In a shop press, the hydraulic cylinder hangs between two head channels and pushes up against their undersides through a flange. The same flange carries the oil reservoir. Depths count from the head's underside.

- Head: two flat undersides, each 78 mm wide, 206 mm apart. The unloaded cylinder is rolled along them, so nothing may stand proud.
- Barrel: steel, 194 mm outside, passing through the flange and ending 40 mm down. It brings 667 kN upward.
- Reservoir: a rim 336 mm across with a 1 mm gasket, twelve M10 threads on a 312 mm circle, and a centring recess 292 mm wide and 5 mm deep. It guides the ram, so it must run true to the barrel's bore.
- Cap screws go in from above; their heads are 16 mm across and 10 mm high.
- A pressure tube stands 191 mm from the axis.
- 200 a year.

The full 667 kN crosses from barrel to head here, so the flange is a weldable S355 ring. It is flame cut and turned, then welded to the barrel.

- **Weld:** the 194.2 mm bore has a 16 mm bevel at each end, which leaves a 3 mm land. With 32 mm of weld depth, shear is 667,000/(π x 194 x 32) = 34 MPa.
- **Finish after welding:** faces and pilot are turned true to the cylinder's bore, because welding pulls the ring. This also brings the upper weld flush with the face that bears on the head.
- **Pilot:** 291.94 mm across and 5 mm high. It passes the gasket and enters the recess by 4 mm.
- **Rim:** 336 mm, matching the reservoir and 23 mm clear of the tube.
- **Screws:** 11 mm holes with counterbores 11 mm deep sink the heads 1 mm. Of the 30 mm plate, 19 mm remains under them.

The part in CadQuery (millimetres):

```python
"""Cylinder flange."""

import cadquery as cq

PLAY = 0.06
BARREL_D = 194
FLANGE_GROOVE = 16
FLANGE_D = 336
FLANGE_T = 30
FLANGE_BORE = BARREL_D + 0.2
FLANGE_CIRCLE = 312
FLANGE_COUNT, FLANGE_HOLE, FLANGE_COUNTERBORE = 12, 11, (17.5, 11)
PILOT_D, PILOT_H = 292, 5  # centres the reservoir, and so the ram's guide, on the bore

flange = (
    cq.Workplane("XY", origin=(0, 0, -FLANGE_T - PILOT_H))
    .circle((PILOT_D - PLAY) / 2)
    .extrude(PILOT_H)
    .faces(">Z")
    .workplane()
    .circle(FLANGE_D / 2)
    .extrude(FLANGE_T)
    .faces(">Z")
    .workplane()
    .hole(FLANGE_BORE)
)
flange = flange.edges("%CIRCLE").edges(cq.selectors.RadiusNthSelector(0)).chamfer(FLANGE_GROOVE)
flange = (
    flange.faces(">Z")
    .workplane(origin=(0, 0, 0))
    .polarArray(FLANGE_CIRCLE / 2, 0, 360, FLANGE_COUNT)
    .cboreHole(FLANGE_HOLE, *FLANGE_COUNTERBORE)
)

result = flange
```
